A gear rack runs along the inner side of a gantry's side beam and needs a true seat there. The beam is a welded 200 mm square steel tube, 2,610 mm long, with 16 mm corner radii. Measure down from its top face and out from its side face.
- Rack: 2,400 mm long, 24 thick, teeth down. Pitch line 28.2 mm down; back edge 27.5 above the pitch line; M8 screws 15.5 above it, every 60 mm. Its mounting face stands 12 mm out.
- Pinion: as wide as the rack and level with it, meshing from below. It must not rub on the seat.

The teeth are helical, at 19.5°: they bring 2,150 N along the beam, 830 N upward, and 760 N toward the seat or off it, depending on the way the pinion drives. The rack must lie straight without being aligned by hand. Chips and oil are about. 80 a year.

The rack's back edge is only 0.7 mm below the beam's top, where the tube's corner is already rounded. The tube can't seat it, so a flat bar of S235 is welded on: 2,420 × 45 mm, reaching past the rounding. Welding bends the beam, so the bar carries 4 mm of stock and is milled only after stress relief and straightening.

The finished seat is 12 mm thick, which also gives the M8 screws their thread: 40 through holes at 60 mm pitch. Along the top stands a shoulder 3 mm high and 5.7 wide. The rack is pushed up against it, which makes it straight, and the teeth's 830 N presses the same way.

Beside the teeth the face is milled back 5 mm, starting 5 mm above the pitch line. Without this the pinion's end face would rub, since it runs level with the rack's mounting face.

The part in CadQuery (millimetres):

```python
"""Beam rack seat. Its origin lies in the middle of the bar's back, on the tube's side face, 17.5 mm below the beam's top.
x runs along the beam, y down and z out. BEAM_PITCH_Z and BEAM_RACK_SEAT_Z are heights over the beam's centre."""

import math
import cadquery as cq


def row(count, pitch, middle=0):
    return [middle + (k - (count - 1) / 2) * pitch for k in range(count)]


MODULE = 2.5
HELIX = 19.528
PINION_TEETH = 24
TOOTH_PITCH = math.pi * MODULE / math.cos(math.radians(HELIX))
PINION_R = PINION_TEETH * TOOTH_PITCH / (2 * math.pi)
RACK_PITCH = 60
NARROW_RACK = (27.5, 15.5)
RACK_SCREW = 8
SEAT_T = 12
SHOULDER_H = 3
BEAM_SEAT_L = 2420
BEAM_RACK_L = 2400
BRIDGE_RISE = 40  # of the pinion's axis over the beam's centre
BEAM_PITCH_Z = BRIDGE_RISE + PINION_R
BEAM_RACK_SEAT_Z, BEAM_RACK_SEAT_W = 82.5, 45
SEAT_RELIEF, SEAT_RELIEF_PAST = 5, 5  # beside the pinion the seat is milled back so deep, from so far above the pitch line


def rack_holes(length):
    return row(int(length // RACK_PITCH), RACK_PITCH)


half, pitch_line = BEAM_RACK_SEAT_W / 2, BEAM_RACK_SEAT_Z - BEAM_PITCH_Z
back, screws = (pitch_line - size for size in NARROW_RACK)
relief = pitch_line - SEAT_RELIEF_PAST

strip = (
    cq.Workplane("YZ")
    .polyline([
        (-half, 0),
        (half, 0),
        (half, SEAT_T - SEAT_RELIEF),
        (relief, SEAT_T - SEAT_RELIEF),
        (relief, SEAT_T),
        (back, SEAT_T),
        (back, SEAT_T + SHOULDER_H),
        (-half, SEAT_T + SHOULDER_H),
    ])
    .close()
    .extrude(BEAM_SEAT_L / 2, both=True)
)
holes = (
    cq.Workplane("XY")
    .pushPoints([(x, screws) for x in rack_holes(BEAM_RACK_L)])
    .circle(RACK_SCREW / 2)
    .extrude(SEAT_T)
)

result = strip.cut(holes)
```
